The rotating housing of a wheel hub motor. Positions are along the axle in mm from the stator's middle, outward positive.

- Magnet ring: 97.9 outside diameter, -14 to 14, bonded in. The air gap is 0.5, so it must run true with the bearings.
- Standing windings and sensors: up to 87 diameter, reaching -18.5.
- Inner bearing: 35 x 10, from -30 to -20. The outer one is in the cover.
- Shaft seal: 30 x 7, from -39 to -32, pushed in from inboard against a stop.
- Cover: seats at 21, spigot 97.95 x 2, six M3 screws on a 106 circle.
- Tyre: bore 114.1, bonded, starts at -6.
- Brake hub: bore 46 with flats 41 apart, from -39 to -29.2. The standing brake body, 100 across, ends at -25.
- Loads: 340 N on the tyre, 15 N m motor peak, 8 N m braking.
- 240 a year.

With a 0.5 mm air gap, concentricity decides the process. I turn the drum from 6061-T6, and cut tyre seat, magnet bore and bearing seat in one chucking.

The 98 mm bore steps down to 92 mm at -14, so the magnet ring has a stop and the windings still pass. The end wall runs from -20 to -24. That is 4 mm thick, 1.5 mm from the sensors and 1 mm from the brake. Outside, 114 mm leaves an 8 mm wall with the M3 threads in its middle, and a 117 mm rib stops the tyre at -6.

The bearing seat is 34.98 mm for a light press. Between it and the seal, a 27 mm shoulder 2 mm thick stops both. The boss is 45.95 mm with two milled flats 40.95 mm apart, so the brake hub slides on and is driven without a key. Beside the seal, 5.5 mm of metal remains under each flat.

The part in build123d (millimetres):

```python
"""Drum."""

import math
from build123d import *

PLATE_T = 5
WHEEL_FACE = 24
TYRE_W = 30
DRUM_D = 114
COVER_SCREW_R = 53
DRUM_RIB_D, DRUM_BORE, DRUM_WELL, DRUM_FLOOR, DRUM_BOSS_D, DRUM_BOSS_END = 117, 98, 92, -20, 46, -39
COVER_T = 3
BEARING_D = 35
BEARING_W = 10
SEAL_D = 30
SEAL_W = 7
SEAL_SHOULDER_D = 27
STATOR_L = 28
AXLE_SHOULDER = -51
FIT = 0.05
PRESS = 0.02
BREAK = 0.5
BEARING_SEAT = BEARING_D - PRESS
BRAKE_COIL_L = 10
BRAKE_ARMATURE = (94, 3)
BRAKE_DISC = (80, 3.6)
BRAKE_GAP = 0.2
BRAKE_FLATS = 41
BRAKE_Z, BOSS_FIT = AXLE_SHOULDER + PLATE_T, DRUM_BOSS_D - FIT
LEVER_Z = BRAKE_Z + BRAKE_COIL_L
DISC_Z = LEVER_Z + BRAKE_ARMATURE[1] + BRAKE_GAP
HUB_END = DISC_Z + BRAKE_DISC[1]
PITCH = {3: 0.5, 4: 0.7, 5: 0.8, 6: 1, 8: 1.25, 10: 1.5}
CORE = {3: 2.5, 4: 3.3, 5: 4.2, 6: 5, 8: 6.8}
UNDER = (Align.CENTER, Align.CENTER, Align.MAX)


def ring_of(radius, count, start):
    return [(radius * math.cos(a), radius * math.sin(a)) for a in (math.radians(start + 360 * k / count) for k in range(count))]


COVER_SCREWS = ring_of(COVER_SCREW_R, 6, 0)


def span(x0, x1, y0, y1, radius=0, mode=Mode.ADD):
    """A rectangle between two x and two y."""
    with Locations(((x0 + x1) / 2, (y0 + y1) / 2)):
        if radius:
            RectangleRounded(abs(x1 - x0), abs(y1 - y0), radius, mode=mode)
        else:
            Rectangle(abs(x1 - x0), abs(y1 - y0), mode=mode)


def drilled(places, d, depth):
    with Locations(*places):
        Cylinder(d / 2, depth, align=UNDER, mode=Mode.SUBTRACT)


def drill_depth(d, thread):
    return round(thread + 2 * PITCH[d], 1)


def tapped(places, d, thread):
    """Blind tapped holes that run against each place's z."""
    drilled(places, d, thread)
    drilled(places, CORE[d], drill_depth(d, thread))


def turned(profile):
    """A solid of revolution about z from (diameter, z) corners."""
    with BuildPart() as body:
        with BuildSketch(Plane.XZ):
            with BuildLine():
                Polyline(*[(d / 2, z) for d, z in profile], close=True)
            make_face()
        revolve(axis=Axis.Z)
    return body.part


DRUM_END = WHEEL_FACE - COVER_T
TYRE_START = WHEEL_FACE - TYRE_W
DRUM_OUTSIDE = [  # from the open end inward
    (DRUM_D - 2 * BREAK, DRUM_END), (DRUM_D, DRUM_END - BREAK), (DRUM_D, TYRE_START), (DRUM_RIB_D, TYRE_START),
    (DRUM_RIB_D, 2 - WHEEL_FACE), (DRUM_RIB_D - 4, -WHEEL_FACE), (BOSS_FIT, -WHEEL_FACE),
    (BOSS_FIT, DRUM_BOSS_END + 1), (BOSS_FIT - 2, DRUM_BOSS_END),
]
DRUM_INSIDE = [
    (DRUM_BORE + 2 * BREAK, DRUM_END), (DRUM_BORE, DRUM_END - BREAK), (DRUM_BORE, -STATOR_L / 2), (DRUM_WELL, -STATOR_L / 2),
    (DRUM_WELL, DRUM_FLOOR), (BEARING_SEAT + 2 * BREAK, DRUM_FLOOR), (BEARING_SEAT, DRUM_FLOOR - BREAK), (BEARING_SEAT, DRUM_FLOOR - BEARING_W),
    (SEAL_SHOULDER_D, DRUM_FLOOR - BEARING_W),
]
SEAL_BORE = [(SEAL_D + 2 * BREAK, DRUM_BOSS_END), (SEAL_D, DRUM_BOSS_END + BREAK), (SEAL_D, DRUM_BOSS_END + SEAL_W), (SEAL_SHOULDER_D, DRUM_BOSS_END + SEAL_W)]
COVER_THREAD = 8

with BuildPart() as drum:
    add(turned(DRUM_OUTSIDE + SEAL_BORE + DRUM_INSIDE[::-1]))
    tapped([(*p, DRUM_END) for p in COVER_SCREWS], 3, COVER_THREAD)
    with BuildSketch(Plane.YZ):  # two flats drive the brake's hub, which stops at their ends
        for side in (-1, 1):
            span(side * (BRAKE_FLATS - FIT) / 2, side * DRUM_BOSS_D, DRUM_BOSS_END, HUB_END)
    extrude(amount=DRUM_BOSS_D, both=True, mode=Mode.SUBTRACT)

result = drum.part
```
